Here is a small part with a safety role: the upper end of the stem from which a vacuum gripper hangs under a robot.

Take the robot's tool face as z = 0, with the gripper below. The face follows ISO 9409-1-63-4-M6: a recess 40 across and 6 deep, four M6 threads on a 63 circle at 45°, and a 6 mm dowel on that circle at 0°, standing 6 proud. It is 80 across.

The stem is an aluminium tube, 40 outside, with its end at z = −12 and bored to 33 for a depth of 41. It is bonded on. A 6 mm pin crosses tube and joint at z = −32, at right angles to the dowel's direction, and must hold the gripper even if the bond lets go.

The screws are driven from below, past the tube. The joint sees 300 N of pull and 60 N m of bending, two million times a year. We need 300 a year.

Fatigue at the spigot decides the section. It is 32.9 mm across, which leaves 0.05 mm a side for the adhesive, and is bored to 22 mm. At its root, 60 N m over 2,800 mm³ gives 21 MPa. Even if the spigot carried everything at the pin hole, it would see 60,000 / 2,050 = 29 MPa nominal. The hole's edge raises that about 2.5 times, to 73 MPa, against some 97 MPa that smooth 6061-T6 bears for 500 million reversals. That is enough but not ample, since a tight pin can fret. While the bond holds, the tube takes over half of the bending there.

The spigot is 40 mm long, with the pin at its middle. The pin's hole is 5.98 mm, so the pin sits tight in this piece.

The flange matches the 80 mm tool face and is 12 mm thick. A 5 mm pilot of 39.96 mm centres it in the recess without touching bottom, and a 6.03 mm hole slips over the dowel. The screw circle leaves 6.5 mm between an M6 head and the tube, so a long driver passes.

It is turned in one piece, then cross-drilled.

CAD program (FreeCAD, mm):

```python
"""Stem top."""

import math
import FreeCAD as App
import Part
from FreeCAD import Vector

LEAD = 0.5  # lead-in chamfer of bores and spigots
PLAY = 0.04  # comes off a spigot that centres in a bore
BOND = 0.1  # comes off a bonded or loose seat
TIGHT, SLIP = 0.02, 0.03  # a dowel's hole is reamed so much under in one piece and over in the other
CLEAR = {3: 3.4, 4: 4.5, 5: 5.5, 6: 6.6, 8: 9, 16: 17.5}
TOOL_PCD = 63
TOOL_RECESS = 40
TOOL_DOWEL = 6
STEM = 40
STEM_H = 210
STEM_SEAT, STEM_LAP, STEM_BORE, STEM_PIN = 33, 40, 22, 6  # spigots in the tube's ends
STEM_TOP = 80
STEM_TOP_H = 12
STEM_FOOT_H = 10


def section(points):
    """The face (radius, z) of a round piece."""
    corners = [Vector(r, 0, z) for r, z in points]
    return Part.Face(Part.makePolygon(corners + corners[:1]))


def circle_of(pcd, count, first):
    angles = [math.radians(first + 360 * k / count) for k in range(count)]
    return [(pcd / 2 * math.cos(a), pcd / 2 * math.sin(a)) for a in angles]


def bore(d, depth, start, way=Vector(0, 0, -1)):
    """A plain hole's cylinder, from its mouth inwards."""
    return Part.makeCylinder(d / 2, depth, start, way)


STEM_TUBE_Z = (STEM_FOOT_H, STEM_H - STEM_TOP_H)
STEM_PIN_Z = (STEM_TUBE_Z[0] + STEM_LAP / 2, STEM_TUBE_Z[1] - STEM_LAP / 2)


def stem_spigot(z, way):
    """From a flange's face round to the bore. The brief's 60 N m bend it with 21 MPa, under half of what it bears for good at its root."""
    r, end = (STEM_SEAT - BOND) / 2, z + way * STEM_LAP
    return [(r + LEAD, z), (r, z + way * LEAD), (r, end - way * LEAD), (r - LEAD, end), (STEM_BORE / 2, end)]


def stem_pin_hole(z, d):
    return bore(d, STEM, Vector(0, STEM / 2, z), Vector(0, -1, 0))


def stem_top_outline():
    r, pilot = STEM_TOP / 2, (TOOL_RECESS - PLAY) / 2
    return [(STEM_BORE / 2, 5), (pilot - LEAD, 5), (pilot, 5 - LEAD), (pilot, 0), (r - LEAD, 0), (r, -LEAD), (r, 1 - STEM_TOP_H), (r - 1, -STEM_TOP_H), *stem_spigot(-STEM_TOP_H, -1)]


def make_stem_top():
    flange = section(stem_top_outline()).revolve(Vector(0, 0, 0), Vector(0, 0, 1), 360)
    holes = [bore(CLEAR[6], STEM_TOP_H, Vector(x, y, 0)) for x, y in circle_of(TOOL_PCD, 4, 45)]
    holes.append(bore(TOOL_DOWEL + SLIP, STEM_TOP_H, Vector(TOOL_PCD / 2, 0, 0)))
    holes.append(stem_pin_hole(STEM_PIN_Z[1] - STEM_H, STEM_PIN - TIGHT))
    return flange.cut(holes)


result = make_stem_top()
Part.show(result)
```
